A vertical roller chain on a machine's carriage runs inside a plastic rim, and this part closes the rim's open face. The fitter must be able to judge the chain's slack without taking it off.

Datum: the lower sprocket's axis; the upper one is 279.4 mm above.

- The rim follows both sprockets at a 72 mm outside radius, in a band 12 mm wide.
- Four M4 screws pass through the rim, at 66 mm left and right and at 20 and 259.4 mm up.
- A 25 mm shaft runs out through the cover at the datum and cannot be removed.
- Under the shaft the rim has a 32 mm gap. A separate filler, 31.4 mm wide, closes it and reaches out through the cover.
- The chain's longest pins end 6 mm behind the cover.
- It may be leaned on with 100 N. Five a year.

Seeing the slack calls for a clear sheet, and a hand may lean on it, so it is 4 mm polycarbonate, which bends where acrylic would crack. At five a year it is routed and drilled from sheet.

The outline follows the rim at 72 mm radius, 144 mm wide and 423 mm tall. A 32 mm hole leaves 3.5 mm round the shaft. A slot of the same width runs from it to the lower edge, so the cover drops over the shaft and lifts off again, and the filler then closes the slot.

Four 4.5 mm holes lie in the middle of the rim's band, where large washers spread the screws' load. Across the 120 mm opening, 100 N on a 100 mm wide strip gives 3,000 N mm / 267 mm³ = 11 MPa.

The model, in build123d:

```python
"""Guard cover."""

from build123d import *

CHAIN_PITCH = 12.7
CHAIN_RUN = 22
GUARD_R = 72
GUARD_WALL = 12
GUARD_SLOT = 32
CENTRES = CHAIN_RUN * CHAIN_PITCH
WINDOW_T = 4
CLEAR = {3: 3.4, 4: 4.5, 5: 5.5, 6: 6.6, 8: 9, 10: 11, 12: 13.5, 16: 17.5}
X, Y, Z, CUT = Vector(1, 0, 0), Vector(0, 1, 0), Vector(0, 0, 1), Mode.SUBTRACT


def at(x=0, y=0, z=0, up=Z, along=None):
    """A place whose own z points along `up` and whose own x points along `along`."""
    return Location(Plane((x, y, z), x_dir=along or (Y if abs(up.X) > 0.9 else X), z_dir=up))


def corners(dx, dy, z=0):
    return [(i * dx / 2, j * dy / 2, z) for i in (-1, 1) for j in (-1, 1)]


def block(xs, ys, zs, mode=Mode.ADD):
    """A box between two values on each axis; a single number is a centred width."""
    spans = [s if isinstance(s, tuple) else (-s / 2, s / 2) for s in (xs, ys, zs)]
    with Locations(tuple(sum(s) / 2 for s in spans)):
        Box(*(abs(b - a) for a, b in spans), mode=mode)


def rounds(points, along, d, length, mode=Mode.ADD):
    with Locations(*[at(*p, along) for p in points]):
        Cylinder(d / 2, length, align=(Align.CENTER, Align.CENTER, Align.MIN), mode=mode)


def disc(d, z0, z1, mode=Mode.ADD):
    rounds([(0, 0, z0)], Z, d, z1 - z0, mode)


def round_the_chain(radius, thickness, mode=Mode.ADD):
    """The origin is on the lower sprocket; y points to the upper one."""
    with BuildSketch() as sketch:
        with Locations((0, CENTRES / 2)):
            SlotCenterToCenter(CENTRES, 2 * radius, rotation=90)
    extrude(sketch.sketch, thickness, mode=mode)


def guard_screws(z):
    return [(x, y + CENTRES / 2, z) for x, y, _ in corners(2 * GUARD_R - GUARD_WALL, CENTRES - 40)]


def make_guard_cover():
    with BuildPart() as cover:  # clear, so that the chain's slack can be seen
        round_the_chain(GUARD_R, WINDOW_T)
        disc(GUARD_SLOT, 0, WINDOW_T, CUT)
        block(GUARD_SLOT, (-GUARD_R, 0), (0, WINDOW_T), CUT)
        rounds(guard_screws(0), Z, CLEAR[4], WINDOW_T, CUT)
    return cover.part


result = make_guard_cover(*())
```
